- First-gear wheel of a motorcycle gearbox: free on its shaft until a sliding gear's dogs lock it. Datum: the face toward that slider.
- Meshes at 70 mm centres with a 16-tooth pinion, module 2.5, 20°, profile shift +0.7, from 1.5 to 19.5 mm. Ratio 2.44; 332 N m.
- Turns on a bush of 33.92 mm, from 3.9 to 16.1 mm, between 38 mm washers of 1.5 mm with circlips outside them.
- Three dogs, 22° wide at the root, at radii 23 to 28 mm, with flanks leaning 8°, enter 3.5 mm. The slider's face, 37 mm in radius, then stops 0.5 mm away.
- Behind, a 10.5 mm screw head, 28.5 mm off the axis, reaches to 17.7 mm.
- Oil mist; 40,000 a year.

Teeth, dog flanks and bore all need a hard skin over a tough core, so the wheel is forged in 16MnCr5, turned, milled, hobbed and carburised, and its bore is ground.

It has 39 teeth, 17 mm wide. The bore is 34 mm and the hub 12 mm long, which leaves 0.2 mm of end float on the bush. A recess of 41 mm diameter and 4 mm depth hides the front washer and circlip from the slider.

Six through windows of 40° take the three dogs at any of six positions, with about 15° of room to drop in. Their flanks are undercut by 8° to match. Each dog presses with 332 / 0.0255 / 3 = 4.3 kN. The windows run out to 36.5 mm, which also saves weight.

The back is dished: the hub ends at 16 mm, clear of the screw head, while the teeth run on to 19 mm.

The part in FreeCAD (millimetres):

```python
"""First wheel."""

import FreeCAD as App
import Part
from FreeCAD import Vector
from math import acos, cos, degrees, hypot, pi, radians, sin, tan


def polar(radius, angle):
    return Vector(radius * cos(radians(angle)), radius * sin(radians(angle)), 0)


module, count, shift, angle = 2.5, 39, -0.17, 20
ADDENDUM, DEDENDUM = 0.9, 1.25
BACKLASH = 0.1
BUSH_D = 34
SHORT_HUB = 12
DOG = 4
UNDERCUT, UNDERCUT_R, WINDOW_LAND = 8, 3, 0.3
WINDOWS, WINDOW_ANGLE, WINDOW_IN, WINDOW_OUT, WINDOW_CORNER = 6, 40, 20, 36.5, 3.2
RECESS_R, WEB_R = 20.5, 39

tip_radius = module * (count / 2 + shift + ADDENDUM)
root_radius = module * (count / 2 + shift - DEDENDUM)


def half_gap(r):
    """Half the angle between two involute flanks at radius r."""
    pitch_r, alpha = module * count / 2, radians(angle)
    roll = acos(pitch_r * cos(alpha) / r)
    at_pitch = (module * (pi / 2 - 2 * shift * tan(alpha)) + BACKLASH) / 2 / pitch_r
    return degrees(at_pitch + tan(roll) - roll - tan(alpha) + alpha)


def tooth_gap(z0, z1):
    """What the hob takes out; the gap lies on x."""
    depth = (DEDENDUM - 0.2 - shift) * module
    form_r = hypot(module * count / 2 - depth, depth / tan(radians(angle)))
    top_r = tip_radius + 0.1 * module
    left, right = (
        [polar(r, side * half_gap(r)) for r in (form_r, (2 * form_r + top_r) / 3, top_r)]
        for side in (1, -1)
    )
    outer = Vector(top_r + 1, 0, 0)
    outline = Part.Wire([
        Part.Arc(right[0], Vector(root_radius, 0, 0), left[0]).toShape(),
        Part.Arc(left[0], left[1], left[2]).toShape(),
        Part.LineSegment(left[2], outer).toShape(),
        Part.LineSegment(outer, right[2]).toShape(),
        Part.Arc(right[2], right[1], right[0]).toShape(),
    ])
    gap = Part.Face(outline).extrude(Vector(0, 0, z1 - z0))
    return gap.translated(Vector(0, 0, z0))


def sector(inner, outer, angle, corner, depth):
    """A window, centred on x."""
    a, b = polar(inner, -angle / 2), polar(outer, -angle / 2)
    c, d = polar(outer, angle / 2), polar(inner, angle / 2)
    outline = Part.Wire([
        Part.LineSegment(a, b).toShape(),
        Part.Arc(b, Vector(outer, 0, 0), c).toShape(),
        Part.LineSegment(c, d).toShape(),
        Part.Arc(d, Vector(inner, 0, 0), a).toShape(),
    ])
    solid = Part.Face(outline).extrude(Vector(0, 0, depth))
    upright = [e for e in solid.Edges if e.BoundBox.ZLength > depth / 2]
    return solid.makeFillet(corner, upright)


def undercut(side):
    """The undercut in one flank of a window, tapering from just past the dog's tip to nothing 0.3 mm inside the wheel's face."""
    start, end = WINDOW_IN + 3.1, WINDOW_OUT - 3.5
    off = UNDERCUT_R - (DOG - WINDOW_LAND) * tan(radians(UNDERCUT))
    height = DOG + 1
    narrow_r = UNDERCUT_R - height * tan(radians(UNDERCUT))
    section = Part.Face(Part.makePolygon([
        Vector(start, -narrow_r, DOG - height),
        Vector(start, narrow_r, DOG - height),
        Vector(start, UNDERCUT_R, DOG),
        Vector(start, -UNDERCUT_R, DOG),
        Vector(start, -narrow_r, DOG - height),
    ]))
    middle = section.extrude(Vector(end - start, 0, 0))
    # Half a cone rounds each end
    ends = []
    for x, turn in ((start, 90), (end, -90)):
        base = Vector(x, 0, DOG - height)
        half = Part.makeCone(narrow_r, UNDERCUT_R, height, base, Vector(0, 0, 1), 180)
        ends.append(half.rotated(base, Vector(0, 0, 1), turn))
    slot = middle.multiFuse(ends).removeSplitter()
    slot = slot.translated(Vector(0, -side * off, 0))
    return slot.rotated(Vector(0, 0, 0), Vector(0, 0, 1), side * WINDOW_ANGLE / 2)


def around(tool, number):
    """Copies of a tool, evenly spaced about z."""
    return [
        tool.rotated(Vector(0, 0, 0), Vector(0, 0, 1), i * 360 / number)
        for i in range(number)
    ]


# The dog face is z = 0, with a recess for washer and circlip.
back = DOG + SHORT_HUB
span = (2, back + 3)
profile = [
    (BUSH_D / 2, DOG),
    (RECESS_R, DOG),
    (RECESS_R, 0),
    (WEB_R, 0),
    (WEB_R + 2, span[0]),
    # The outside of the toothed rim, with chamfered tooth ends
    (tip_radius - 0.8, span[0]),
    (tip_radius, span[0] + 0.8),
    (tip_radius, span[1] - 0.8),
    (tip_radius - 0.8, span[1]),
    (WEB_R + 2, span[1]),
    (WEB_R, back),
    (BUSH_D / 2, back),
]

outline = Part.makePolygon([Vector(r, 0, z) for r, z in profile + profile[:1]])
gear = Part.Face(outline).revolve(Vector(0, 0, 0), Vector(0, 0, 1), 360)
window = sector(WINDOW_IN, WINDOW_OUT, WINDOW_ANGLE, WINDOW_CORNER, back)
gear = gear.cut(around(window, WINDOWS))
for side in (-1, 1):
    gear = gear.cut(around(undercut(side), WINDOWS))
gear = gear.cut(around(tooth_gap(*span), count))

result = gear.removeSplitter()
Part.show(result)
```
